- Lower front of a benchtop stainer, below its hood.
- Datum, mm: x from mid-width, y back from this panel's face, z up from the bench.
- It fills x ±540 between two trims, from z = 65 to the hood's pads, whose undersides are at z = 373.
- Two drawer fronts stand flush in it, each 368 wide, from z = 100 to 340, centred at x = −272 and 98. A sill behind them tops out at z = 86.
- Touchscreen: 1.75 kg, centred at x = 431, z = 208, on VESA 75 with M4 screws from behind; its cable passes through a 14 mm grommet at the centre.
- The hood rests with about 10 N on pads at x = ±475, y = 15. An M8 × 1 sensor looks up at it from x = 447, y = 15.
- The floor's underside is at z = 67, with M4 threads at x = −480, 0 and 480, y = 15.
- Two posts of 2 mm sheet are welded behind its ends, from x = ±510 to ±540 and z = 84 to 346, and screwed to the side panels. A 90 mm square tube, welded to its face round the screen's holes, holds the screen 18 mm off.
- The stainer runs on 230 V, and this panel is earthed through its screws.
- Wiped with 70% ethanol. 200 a year.

Most of this panel is opening, so its stiffness has to come from its edges. It is 2 mm DC01, laser cut, with 28 mm flanges bent back along top and bottom. The upper flange stiffens the 31 mm strip left over the drawers. It also carries the hood's pads and the tapped sensor hole. The lower one slips under the floor and takes three screws from below, out of sight.

One opening, 742 × 256 mm, serves both drawers. A post between them would need more width, while the fronts can meet with a 2 mm gap. The opening leaves 2 mm at the sides and top and runs down to the sill. Both hood pads stand outside it, over full-height sheet.

The screen's four 4.5 mm holes and its 14 mm cable hole lie in the solid field at the right. White powder coat withstands the wiping. It is masked off where the three screws clamp the lower flange to the floor, so that they earth the panel.

The model, in CadQuery:

```python
"""Front panel."""

import cadquery as cq

T = 2  # sheet
BOTTOM = 65
HALF = 540
FRONT_TOP = 373
SILL_TOP = 86
POST_X = 460  # posts of the pull bar on the hood
DRAWER_X = (-272, 98)
DRAWER_W = 368
DRAWER_Z1 = 340
SCREEN_X = 431
SCREEN_Z = 208
CABLE_HOLE = 14

HOOD_SENSOR = (POST_X - 13, 15)  # flush, so that the falling hood can't strike it
FRONT_SCREWS = [(x, 15) for x in (-480, 0, 480)]

# Sheet folded back along the top and the bottom
inside = (
    cq.Workplane("XY", origin=(0, T, BOTTOM + T))
    .box(2 * HALF, 28 - T, FRONT_TOP - BOTTOM - 2 * T, centered=(True, False, False))
    .edges("|X and <Y")
    .fillet(T)
)
panel = (
    cq.Workplane("XY", origin=(0, 0, BOTTOM))
    .box(2 * HALF, 28, FRONT_TOP - BOTTOM, centered=(True, False, False))
    .edges("|X and <Y")
    .fillet(2 * T)
    .cut(inside)
)

# Drawer opening
x0, x1 = DRAWER_X[0] - DRAWER_W / 2 - 2, DRAWER_X[1] + DRAWER_W / 2 + 2
opening = (
    cq.Workplane("XZ", origin=((x0 + x1) / 2, 0, (SILL_TOP + DRAWER_Z1 + 2) / 2))
    .rect(x1 - x0, DRAWER_Z1 + 2 - SILL_TOP)
    .extrude(-T)
)

# Screen screws and cable hole
screen = cq.Workplane("XZ", origin=(SCREEN_X, 0, SCREEN_Z))
screen_screws = screen.rarray(75, 75, 2, 2).circle(4.5 / 2).extrude(-T)  # VESA 75
cable_hole = screen.circle(CABLE_HOLE / 2).extrude(-T)

# Holes in the flanges
front_screws = (
    cq.Workplane("XY", origin=(0, 0, BOTTOM))
    .pushPoints(FRONT_SCREWS)
    .circle(4.5 / 2)
    .extrude(T)
)
hood_sensor = (
    cq.Workplane("XY", origin=(0, 0, FRONT_TOP))
    .pushPoints([HOOD_SENSOR])
    .circle(8 / 2)
    .extrude(-T)
)

result = (
    panel.cut(opening)
    .cut(front_screws)
    .cut(screen_screws)
    .cut(cable_hole)
    .cut(hood_sensor)
)
```
